- Front and side wall of the hood over a tow tractor's drive and electrics. 200 a year.
- Datum: floor, centreline, bumper's tip.
- It stands on a frame ledge at 365, which lies from 212 to 437 out, starts 152 back and meets the hood's sides from 250 back. The bumper around it is 914 wide, pointed, 10 thick, top at 368. A sill on the bumper, top at 369, ends 1.5 ahead of the hood's front.
- Electrics inside reach 412 to each side, back to a bulkhead at 486 to 498, and need air. The bulkhead reaches 427 to each side.
- Roof sheets close the top. The middle one rises at 24.3° from 760 at the nose, out to 264; the outer ones rise at 18.6° to 906, 427 back.
- A charging block, 280 wide, from 371 to 555, must be reached from the front.
- The hood comes off by lifting it 14 and sliding it forward.
- Loads: its own weight, the roof with a lidar on it, handling, and a hand that strikes the stop button above either outer roof sheet.

Little pushes on this wall: a blow of 500 N on a stop button is 0.7 N/mm² in the 230 x 3 of one side's foot that stands on the ledge. So it needs only to be stiff, straight and easy to make 200 times. One 3 mm S235 sheet, laser cut with its openings and folded five times, gives flat facets that stiffen each other and a straight edge for every roof sheet to be welded to.

The plan follows the bumper's point but stays inside it: 864 wide, tip 19 back, so the bumper meets an obstacle first. The sides clear the electrics by 17, and the bulkhead, which they lap by 9, by only 2.

The window is 306 wide, from 369 to 559, just larger than the charging block. It would leave only 4 mm of the front at the foot, so the sheet runs on below it as a 12 mm strip, down to 357 behind the bumper. Lifting the hood 14 brings that strip's foot to 371, 2 over the bumper's sill.

Fourteen 7 mm holes in each side let air through. On the right the rear edge steps forward above 600.

The model, in build123d:

```python
"""Hood wall."""

import math
from build123d import *

SIDES = (-1, 1)
UP = (0, 0, 1)
CUT = Mode.SUBTRACT
SEAM = 0.05  # between sheets that are welded
THROUGH = 1800


def sin(angle):
    return math.sin(math.radians(angle))


def tan(angle):
    return math.tan(math.radians(angle))


def across(half):
    """A line from -x to +x, from the corners of its +x half, given from the middle outward."""
    return [*[(-c[0], *c[1:]) for c in reversed(half) if c[0]], *half]


def trace(corners):
    """A closed wire through corners (x, y); a third number rounds the corner, or chamfers it if negative."""
    points, turns, edges = [Vector(*c[:2]) for c in corners], [], []
    for k, (p, corner) in enumerate(zip(points, corners)):
        r = corner[2] if len(corner) > 2 else 0
        a, b = (points[k - 1] - p).normalized(), (points[(k + 1) % len(points)] - p).normalized()
        half = a.get_angle(b) / 2
        reach = r / tan(half) if r > 0 else -r
        turns.append((p + a * reach, p + (a + b).normalized() * (r / sin(half) - r) if r > 0 else None, p + b * reach))
    for (start, middle, end), following in zip(turns, turns[1:] + turns[:1]):
        if middle is not None:
            edges.append(Edge.make_three_point_arc(start, middle, end))
        elif start != end:
            edges.append(Edge.make_line(start, end))
        if end != following[0]:
            edges.append(Edge.make_line(end, following[0]))
    return Wire(edges)


def turn_at(corners, k):
    """+1 where the line turns left at corner k, -1 where it turns right."""
    a, b, c = (Vector(*corners[(k + i) % len(corners)][:2]) for i in (-1, 0, 1))
    return math.copysign(1, (b - a).cross(c - b).Z)


def beside(corners, d, closed=False):
    """The corners of the line that runs d to the left of the given one; radii follow."""
    points, out = [Vector(*c[:2]) for c in corners], []
    for k, p in enumerate(points):
        legs = [(points[k - 1], p)] * (closed or k > 0) + [(p, points[(k + 1) % len(points)])] * (closed or k < len(points) - 1)
        a, b = (Vector(0, 0, 1).cross(legs[i][1] - legs[i][0]).normalized() for i in (0, -1))
        q = p + (a + b) * (d / (1 + a.dot(b)))
        out.append((q.X, q.Y, *[r - d * turn_at(corners, k) for r in corners[k][2:]]))
    return out


def bent(corners, t, r):
    """A sheet's right-hand face with the radius of each bend; r, or a corner's third number, is the inside radius."""
    return [corners[0], *[(*c[:2], (c[2] if len(c) > 2 else r) + t * (turn_at(corners, k) > 0)) for k, c in enumerate(corners[1:-1], 1)], corners[-1]]


class Bent(BaseSketchObject):
    """The section of a bent sheet, whose thickness t lies to the left of the given corners."""

    def __init__(self, corners, t, r, mode=Mode.ADD):
        face = bent(corners, t, r)
        super().__init__(Face(trace(face + beside(face, t)[::-1])), mode=mode)


def facet(p, q):
    """The upright plane through p and q: x runs from p toward q, y is the height."""
    along = Vector(q[0] - p[0], q[1] - p[1]).normalized()
    return Plane((p[0], p[1], 0), along, along.cross(Vector(UP)))


def span(p, q):
    return math.dist(p[:2], q[:2])


def trim(plane, corners, depth):
    """Cuts an outline square through the sheet that lies in the plane."""
    extrude(plane * Face(trace(corners)), depth, both=True, mode=CUT)


def holes(d, spots, on=Plane.XY, depth=THROUGH):
    with Locations(on), Locations(*spots):
        Hole(d / 2, depth)


def slab(w, d, z0, z1, at=(0, 0), r=0, on=Plane.XY, mode=Mode.ADD):
    corners = [(at[0] + a * w / 2, at[1] + b * d / 2, r) for a, b in ((-1, -1), (1, -1), (1, 1), (-1, 1))]
    extrude(on.offset(z0) * Face(trace(corners)), z1 - z0, on.z_dir, mode=mode)


HALF_WIDTH = 457
BAND_T, PACKER_T = 10, 5  # the bumper slides on with 5 of room a side, which packers fill at its bolts
GUARD_T = BAND_T + PACKER_T
SIDE_T = 15
FRAME_X = HALF_WIDTH - GUARD_T
INNER_X = FRAME_X - SIDE_T
LEDGE_Z = 365
BAY_FRONT_Y, BAY_REAR_Y = 498, 828
BULKHEAD_TOP = [(INNER_X, 928, 35), (265, 943)]
ROOF_X, ROOF_Z = BULKHEAD_TOP[1]
BAY_Y = (BAY_FRONT_Y + BAY_REAR_Y) / 2
BAND_Z1 = 368
SHEET = 3
HOOD_X, HOOD_TIP_Z, HOOD_RIDGE_Y, HOOD_REAR_Y = 432, 760, 427, 495
HOOD_PLAN = across([(0, 19), (265, 101), (HOOD_X, 130), (HOOD_X, HOOD_REAR_Y)])
HOOD_TIP, HOOD_FOLD, HOOD_CORNER, _ = beside(HOOD_PLAN, SHEET + SEAM)[3:]
CROWN_SLOPE = 24.3
SHOULDER_SLOPE = 18.6
FOLD_Z = HOOD_TIP_Z + (HOOD_FOLD[1] - HOOD_TIP[1]) * tan(CROWN_SLOPE)
WINDOW_W, WINDOW_Z, WINDOW_R = 160, 559, 20
WINDOW_FOOT, WINDOW_SILL = BAND_Z1 + 1, 12  # the window's lower edge, and the height of the strip under it
RIGHT_STEP = [(HOOD_REAR_Y, 600), (476, 660)]  # the right side's rear edge steps forward
VENTS = [(HOOD_REAR_Y - 14 - 18 * (k % 2), 540 - 12.5 * k) for k in range(14)]


def shoulder_z(y):
    return FOLD_Z + (y - HOOD_FOLD[1]) * tan(SHOULDER_SLOPE)


def nose_facet(side):
    return facet(HOOD_PLAN[3], (side * HOOD_PLAN[4][0], HOOD_PLAN[4][1]))


tip, fold, corner, _ = HOOD_PLAN[3:]
inner, outer, corner_z, top_z, sky, deep = span(tip, fold), span(fold, corner), shoulder_z(HOOD_CORNER[1]), shoulder_z(HOOD_RIDGE_Y), ROOF_Z, 5
with BuildPart() as wall:
    with BuildSketch(Plane.XY.offset(WINDOW_FOOT - WINDOW_SILL)):
        Bent(HOOD_PLAN, SHEET, SHEET)
    extrude(amount=top_z + 30 - LEDGE_Z)
    for s in SIDES:
        a, b = (s * fold[0], fold[1]), (s * corner[0], corner[1])
        trim(nose_facet(s), [(0, HOOD_TIP_Z), (3, HOOD_TIP_Z), (inner - 2, FOLD_Z), (inner + 1, FOLD_Z), (inner + 1, sky), (0, sky)], deep)
        trim(facet(a, b), [(-1, FOLD_Z), (2, FOLD_Z), (outer - 7, corner_z), (outer, corner_z), (outer, sky), (-1, sky)], deep)
        trim(nose_facet(s), [(0, WINDOW_FOOT), (WINDOW_W, WINDOW_FOOT), (WINDOW_W, WINDOW_Z, WINDOW_R), (0, WINDOW_Z)], deep)
        trim(nose_facet(s), [(WINDOW_W + 20, 0), (inner, 0), (inner, LEDGE_Z), (WINDOW_W + 20, LEDGE_Z)], deep)
        slab(HOOD_X, 2 * BAY_Y, 0, LEDGE_Z, (s * HOOD_X, 0), mode=CUT)
        rear = [(HOOD_REAR_Y, top_z - 40)] if s > 0 else RIGHT_STEP
        edge = [(b[1], corner_z), (b[1] + 7, corner_z), (HOOD_RIDGE_Y, top_z), (rear[-1][0], top_z, 20), *rear[::-1], (BAY_Y, rear[0][1]), (BAY_Y, sky), (b[1], sky)]
        trim(Plane.YZ.offset(s * HOOD_X), edge, deep)
    holes(7, VENTS, Plane.YZ)

result = wall.part
```
